The magnet rotor of a vacuum pump's motor has a laminated core. It is squeezed lengthwise between two of these parts, one at each end.

- Core: 17 mm bore, 46 mm outside, 50 mm long.
- Eight magnets lie round the core, out to 60 mm diameter. They stop 0.5 mm short of each core end. They must not be squeezed, nor creep out.
- The magnets' flux must not be led from pole to pole across the ends.
- Shaft: the 17 mm seat ends 1 mm beyond the core's outer end. A 2 mm wide undercut follows, then an M15 x 1 thread.
- A 25 mm nut presses on the outer part, a 32 mm spacer on the inner one.
- Leave metal well out from the axis for balance corrections.
- It turns at 3,000 rpm in oil mist at about 100 °C, inside a fixed wall of 62.6 mm bore.
- 2,000 a year.

The part has to press on the core, stand in front of the magnets and leave their field alone. A flat ring does all three. I chose stainless steel 304 because it is practically non-magnetic; plain steel half a millimetre from the magnets would bridge neighbouring poles.

The ring is 58 mm outside, so it covers the magnets to within 1 mm of their outer radius and clears the fixed wall by 2.3 mm. It bears only on the core, as the magnets are shorter. The same overhang gives metal at a useful radius for balancing.

The thickness is 3 mm. At the nut end, 2 mm of that spans the undercut and the last 1 mm still sits on the shaft's seat, which centres it.  The bore is 17.2 mm, so the ring slides on.

It is laser-cut from sheet, then tumbled to take off burrs that would hold it away from the core.

The part in build123d (millimetres):

```python
"""Balance plate. Thicker than the undercut behind the shaft's thread, so that the seat centres it."""

from build123d import *

MOTOR_SEAT_D = 17
CORE_D = 46
MAGNET_T = 7
BALANCE_T = 3


def turn(*profile, mode=Mode.ADD):
    """Revolves a closed profile of (diameter, z) about Z."""
    with BuildSketch(Plane.XZ) as section:
        Polygon(*[(d / 2, z) for d, z in profile], align=None)
    revolve(section.sketch, Axis.Z, mode=mode)


def ring(bore, outside, z0, z1, mode=Mode.ADD):
    turn((bore, z0), (outside, z0), (outside, z1), (bore, z1), mode=mode)


bore = MOTOR_SEAT_D + 0.2
outside = CORE_D + 2 * MAGNET_T - 2
height = BALANCE_T

with BuildPart() as part:
    ring(bore, outside, 0, height)

result = part.part
```
